Background: a drop-down oven door hangs on two steel arms that hook into the oven's front. The part wanted sits behind the front frame and takes one arm. Datum: the arm's mid-plane, the height 12 above the lower edge of the frame's slot, and the frame's rear face.

- The arm is 4 thick. Its notch, 4 wide, drops over the frame's 1 mm sheet and whatever lies within 2.7 mm behind it, and rests 12 below the datum.
- Its tail reaches from 70 to 88 behind the frame, between 6 below and 7 above the datum, and pushes upward.
- A lock 9.2 wide enters with the arm, and behind the frame reaches 11.6 above the datum.
- Worst load per arm: 200 N down, 300 mm in front of the frame.
- Room: the frame's side return is 12.5 outward and insulation 13.5 inward.
- The frame is enamelled with this part on it.
- Left and right are both needed, 80,000 a year in all.

The arm is a lever, so the receiver gives it two bearings, one at the frame and one near the end of its tail. A channel of 2 mm DC01 has a front flange against the frame and a rear flange 80 mm back, joined by a web along the frame's side return.

The load makes 60 N·m. Over the 78 mm between flanges that is 770 N up at the rear and 970 N down at the front. On a 4 mm arm the rear edge bears 770 / 8 = 96 MPa. The front would see 121 MPa alone, but the frame's edge shares it.

The front slot is 10.5 x 24, to pass the lock; the rear one is 5 x 14, to guide the tail sideways. Both are centred on the 64 mm height, so the part turned over fits the other side. It is blanked, folded on the multi-slide, spot welded and enamelled with the frame.

CAD program (CadQuery, mm):

```python
"""Hinge receiver, right-hand as seen from the front: x outward, y to the rear, z up.

x and z start at the datum, but y = 0 is the frame's front face, 1 mm in front of it.
"""

import cadquery as cq

T = 1  # the frame's sheet
INNER = 353  # from the oven's middle to the outer face of the frame's side return
HINGE_X = 339.5  # from the oven's middle to the arm's mid-plane
RECEIVER_T = 2
RECEIVER_L = 80
RECEIVER_H = 64
RECEIVER_R = 1.6  # inside radius
ARM_SLOT = 5
LOCK_SLOT = 10.5

wall, rear = INNER - T - HINGE_X, T + RECEIVER_L

inside = (
    cq.Workplane("XY", origin=(-12, T + RECEIVER_T, 0))
    .box(wall + 12 - RECEIVER_T, RECEIVER_L - 2 * RECEIVER_T, RECEIVER_H, centered=(False, False, True))
    .edges("|Z and >X")
    .fillet(RECEIVER_R)
)
lock_slot = (
    cq.Workplane("XY")
    .box(LOCK_SLOT, 5, 24, centered=(True, False, True))
    .edges("|Y")
    .fillet(1)
)
arm_slot = cq.Workplane("XY", origin=(0, rear - 4, 0)).box(ARM_SLOT, 4, 14, centered=(True, False, True))

receiver = (
    cq.Workplane("XY", origin=(-12, T, 0))
    .box(wall + 12, RECEIVER_L, RECEIVER_H, centered=(False, False, True))
    .edges("|Z and >X")
    .fillet(RECEIVER_R + RECEIVER_T)
    .cut(inside)
    .cut(lock_slot)
    .cut(arm_slot)
)

result = receiver
```
